The door at the arm end of a robot's cabinet is also its control panel. Design the leaf. Origin at the middle of the opening, x toward the latch, y down, depth from the cabinet's face.

- Opening: 386 x 470. The hinge axis is 7.5 inside its edge at depth 5.5. The frame holds the pins from behind, and lugs are welded to the leaf 185 above and below the middle.
- Latch at (160, 0): body 21 x 85, M4 screws 100 apart.
- On the latch side the leaf closes on a foam strip 6 thick, its face at depth 13.
- Touch screen at (15, -132): body 149 x 104, M4 screws on a 120 square.
- Three 22 mm buttons at x -108, y -190, -139 and -88, panel holes 22.3.
- A welded box, 264 x 266 inside with 35 corners, centred at (0, 82), holds the pendant.

With the box and the pendant, these fittings weigh about 4 kg. One per robot, 100 a year.

With so many openings, the leaf gets its stiffness from its edges and from the pendant's box. It is 1.5 mm DC01, laser-cut and folded, 382 x 466, with a gap of 2 all round.

Top, bottom and latch edges are folded back to a depth of 15. On the latch side that sinks 2 into the foam, a third of its thickness, so the door closes without rattling. The hinge edge stays flat. A 15 fold there would swing in behind the axis and hit the frame's half of the hinges. The corners are relieved by 3.75 so that the folds do not collide.

The box's opening is cut to its inside size, so the sheet covers the box's edge. It leaves 17 to the latch's slot and 18 to the lower edge. The screen's opening is 150 x 105 and the latch's slot 22 x 86, half a millimetre round each body.

CAD program (build123d, mm):

```python
"""Rear door."""

from types import SimpleNamespace as Sizes
from build123d import *

skin = 1.5  # covers and doors
clearance = {2.5: 2.9, 3: 3.4, 4: 4.5, 5: 5.5, 6: 6.6, 8: 9}  # ISO 273, medium
button_hole = 22.3
door_gap = 2
door_depth = 15
rear_door = Sizes(w=386, h=470, latch=33)
latch = Sizes(w=32, h=118, pivot=-32, screws=100, hole=22)
screen = Sizes(w=170, h=135, at=(15, -132), cut=(150, 105), depth=34, screws=(120, 120))  # in the rear door
rear_buttons = [(-108, -190 + 51 * k) for k in range(3)]
recess = Sizes(w=264, h=266, r=35, depth=60, y=82)
DOWN = (Align.CENTER, Align.CENTER, Align.MAX)
X = Vector(1, 0, 0)
Z = Vector(0, 0, 1)


def grid_of(dx, dy, z=0):
    """The corners of a rectangle, or the ends of a line if one side is 0."""
    return [Pos(x, y, z) for x in sorted({-dx / 2, dx / 2}) for y in sorted({-dy / 2, dy / 2})]


def holes(places, d, depth):
    """Holes that run from each place against its z."""
    with Locations(*places):
        Cylinder(d / 2, depth, align=DOWN, mode=Mode.SUBTRACT)


def block(l, w, z0, z1, at=(0, 0), r=0, mode=Mode.ADD):
    """A block between two heights, its upright edges rounded by r."""
    with BuildSketch(Plane.XY.offset(z0)) as plan:
        with Locations(at):
            RectangleRounded(l, w, r) if r else Rectangle(l, w)
    extrude(plan.sketch, amount=z1 - z0, mode=mode)


def bent_section(plane, points, t, r):
    """Section of bent sheet. The points lie on one face, the metal to their left; r is the bends' inside radius."""
    points = [Vector(p) for p in points]
    lefts = [Z.cross(b - a).normalized() for a, b in zip(points, points[1:])]
    mitres = [lefts[0], *((a + b) / (1 + a.dot(b)) for a, b in zip(lefts, lefts[1:])), lefts[-1]]
    others = [p + m * t for p, m in zip(points, mitres)]
    with BuildSketch(plane) as strip:
        Polygon(*[(p.X, p.Y) for p in points + others[::-1]], align=None)
        for k in range(1, len(points) - 1):
            turns_left = lefts[k - 1].cross(lefts[k]).Z > 0
            for spot, radius in ((points[k], r + t * turns_left), (others[k], r + t * (not turns_left))):
                fillet(strip.vertices().sort_by_distance(spot)[0], radius)
    return strip.sketch


latch_screws = grid_of(0, latch.screws)


def latch_x(door):
    return door.w / 2 - door.latch


def door_leaf(door):
    """A door about its middle, its face at z = 0, folded back on all edges but the hinges'."""
    x, y, notch = door.w / 2 - door_gap, door.h / 2 - door_gap, 2.5 * skin
    with BuildPart() as leaf:
        extrude(bent_section(Plane.YZ.offset(-x), [(y, -door_depth), (y, 0), (-y, 0), (-y, -door_depth)], skin, skin), amount=2 * x - notch, dir=X)
        extrude(bent_section(Plane.XZ, [(x, -door_depth), (x, 0), (x - 10, 0)], skin, skin), amount=y - notch, both=True)
        block(latch.hole, latch.screws - 14, -skin, 0, at=(latch_x(door), 0), r=2, mode=Mode.SUBTRACT)
        holes([Pos(latch_x(door), 0, 0) * p for p in latch_screws], clearance[4], skin)
    return leaf.part


screen_screws = grid_of(*screen.screws)

with BuildPart() as door:
    add(door_leaf(rear_door))
    block(recess.w, recess.h, -skin, 0, at=(0, recess.y), r=recess.r, mode=Mode.SUBTRACT)
    block(*screen.cut, -skin, 0, at=screen.at, r=2, mode=Mode.SUBTRACT)
    holes([Pos(*screen.at) * p for p in screen_screws], clearance[4], skin)
    holes([Pos(*at) for at in rear_buttons], button_hole, skin)

result = door.part
```
